A stage robot's dome is an ellipsoid with half axes of 261 mm (x), 290 mm (y) and 258 mm (z). A silver band crosses it; you design the rear upper part. Datum: the dome's centre, +y to the rear.

The neighbours are 3 mm skins. They leave an opening that is 306 mm wide, seen along a line rising 45° to the rear. In that view its lower edge lies 60 mm below the centre, arching up 19 mm in the middle between x = ±103, and its lower corners have 42 mm radii. At y = 0 the band's front part begins.

The band should lie slightly below its neighbours, with a fine, even seam. The panel is glued in from inside. It also anchors a 10 mm cable harness, by a P-clip with a 3.9 × 9.5 mm tapping screw, at x = 0, y = 44, z = 241, with the screw at x = 13. The harness tugs when the dome is lifted off. Two a year.

Double curvature, a stepped edge and a screw boss in one piece suit sintered nylon, PA12. At two a year no tool would pay. The panel is then filled, sanded and painted silver.

The visible skin is 3 mm thick and lies 1.5 mm below the neighbours' surface, so the step hides small errors in level. The seam is 0.4 mm wide. A 2.4 mm flange runs behind the side and lower edges. It reaches 8 mm past the opening and lies 0.1 mm behind the neighbouring skins, which gives a broad glue land and sets the depth of the step. At y = 0 the band's front part lies flush with this one, and with two plain edges nothing would keep that 306 mm seam even. So a second flange, 270 mm wide and 2.4 mm thick, grows out of the skin there. It reaches 8 mm past y = 0 and lies 0.1 mm behind the front part, which is glued to it. It stops 18 mm short of the opening's sides, where the side flanges of both parts set the level. The front part has to be fitted after this panel and before the second side: it is laid on the flange from outside and turned sideways, until its own side flange is behind the first side.

Under the crown a boss, 25 × 12 mm, gives the clip a level seat. Its 3.2 mm pilot hole is 8.5 mm deep. With 2.4 mm of clip under the head, 7.1 mm of the screw enters the nylon, so a tug goes into the boss and not into the leads beyond the clip.

The part in build123d (millimetres):

```python
"""Top panel, drawn half a turn about the dome's upright axis from its place: here -y is the rear, and the dome's centre lies at DOME_AT.

"The face" is the band's front part, which has the same outline.
"""

import math
from functools import cache
from build123d import *

WALL = 3
BOND = 0.1  # glue line behind a skin
GAP = 0.4  # visible seam between two panels
LAP = 8  # flange of a panel behind its neighbour
FAR = 600  # length of cutting bodies
DOME_AT, DOME_R, DOME_RIM = (0, 16, 257), (261, 290, 258), 182
PANEL_HALF, BAND_HALF, BAND_CORNER, BAND_SET = 103, 153, 42, 1.5
FACE_TILT, FACE_EDGE, FACE_ARCH = 45, -60, 19  # the face's lower edge, seen from the front and above
HARNESS_D = 10
P_CLIP_W = 10
P_CLIP_SCREW = 13
P_CLIP_PILOT = 3.2
TALL_CLIP_AT, SHORT_CLIP_AT = (0, -20, 983), (0, 60, 498)


def toward(pitch, yaw=0):
    """The direction that looks ahead, raised by pitch and turned to +x by yaw."""
    p, y = math.radians(pitch), math.radians(yaw)
    return Vector(math.cos(p) * math.sin(y), -math.cos(p) * math.cos(y), math.sin(p))


def facing(origin, pitch, yaw=0, roll=0):
    """The plane at origin that faces that way, its x level before the roll."""
    way = toward(pitch, yaw)
    return Plane(Plane(origin, toward(0, yaw + 90), way).location * Rot(0, 0, roll))


FACE = facing(DOME_AT, FACE_TILT)
HALF_TURN = Pos(DOME_AT) * Rot(0, 0, 180) * Pos(DOME_AT).inverse()  # about the dome's upright axis; the band's outline is alike at front and back
TALL_CLIP, SHORT_CLIP = (facing(at, -90) for at in (TALL_CLIP_AT, SHORT_CLIP_AT))


@cache
def egg(centre, radii, wall):
    ball = Solid.make_sphere(100, Plane((0, 0, 0), (0, 0, -1), (1, 0, 0)))
    return ball.transform_geometry(Matrix([[(r - wall) / 100 * (i == j) for j in range(3)] + [c] for i, (r, c) in enumerate(zip(radii, centre))]))


def dome(wall=0):
    return egg(DOME_AT, DOME_R, wall)


def block(x=(-FAR, FAR), y=(-FAR, FAR), z=(-FAR, 2 * FAR), on=Plane.XY):
    """A box between these limits."""
    (x0, x1), (y0, y1), (z0, z1) = map(sorted, (x, y, z))
    return on.location * Pos(x0, y0, z0) * Solid.make_box(x1 - x0, y1 - y0, z1 - z0)


def prism(outline, plane, start=-FAR, end=FAR):
    """A flat outline drawn out square to a plane."""
    return Solid.extrude((plane.offset(start) * outline).face(), plane.z_dir * (end - start))


def rod(plane, d, start, end):
    return Solid.make_cylinder(d / 2, end - start, plane.offset(start))


def add_clip_boss(plane, inside):
    """A seat for the clip of the harness, with its screw hole."""
    add(block((-HARNESS_D / 2, P_CLIP_SCREW + 7), (-P_CLIP_W / 2 - 1, P_CLIP_W / 2 + 1), (-30, 0), on=plane) & inside)
    add(rod(plane.shift_origin(plane.from_local_coords((P_CLIP_SCREW, 0))), P_CLIP_PILOT, -8.5, 0), mode=Mode.SUBTRACT)


def band_outline(grow=0, arch=True):
    """The face, seen from the front and above."""
    half, edge, r = BAND_HALF + grow, FACE_EDGE - grow, BAND_CORNER + grow
    with BuildSketch() as outline:
        with BuildLine():
            FilletPolyline((PANEL_HALF, edge), (half, edge), (half, DOME_R[2]), radius=r)
            FilletPolyline((-PANEL_HALF, edge), (-half, edge), (-half, DOME_R[2]), radius=r)
            Line((half, DOME_R[2]), (-half, DOME_R[2]))
            ThreePointArc((-PANEL_HALF, edge), (0, edge + FACE_ARCH), (PANEL_HALF, edge)) if arch else Line((-PANEL_HALF, edge), (PANEL_HALF, edge))
        make_face()
    return outline.sketch


def band_zone(grow=0):
    return prism(band_outline(grow), FACE, 0)


@cache
def dome_shell(outside, inside, x0, x1):
    return (dome(outside) & block((x0, x1), z=(DOME_RIM, FAR))) - dome(inside)


FRONT_HALF = block(y=(-FAR, DOME_AT[1] - GAP / 2))


@cache
def band_panel():
    """Half of the silver band. It lies a step below its neighbours, and has a flange behind them."""
    wide = (-BAND_HALF - 2 * LAP, BAND_HALF + 2 * LAP)
    with BuildPart() as panel:
        add(dome_shell(BAND_SET, BAND_SET + WALL, *wide) & band_zone(-GAP))
        add((dome_shell(WALL + BOND, 2 * WALL - 0.5, *wide) & band_zone(LAP)) - band_zone(-LAP))
        add(FRONT_HALF, mode=Mode.INTERSECT)
    return panel.part


def seam_flange():
    """It grows out of the skin at the upper seam and reaches behind the face. It ends short of the face's side flanges, so that the face can be turned in over it."""
    half, y = BAND_HALF - 2 * LAP - 2, DOME_AT[1]
    face_room = block(y=(y - GAP / 2, FAR)) - dome(BAND_SET + WALL + BOND)
    return (dome_shell(BAND_SET + WALL / 2, BAND_SET + 2 * WALL - 0.5, -half, half) & block(y=(y - LAP, y + LAP))) - face_room


with BuildPart() as panel:
    add(band_panel())
    add(seam_flange())
    add_clip_boss(Plane(HALF_TURN * SHORT_CLIP.location), dome(WALL))

result = panel.part
```
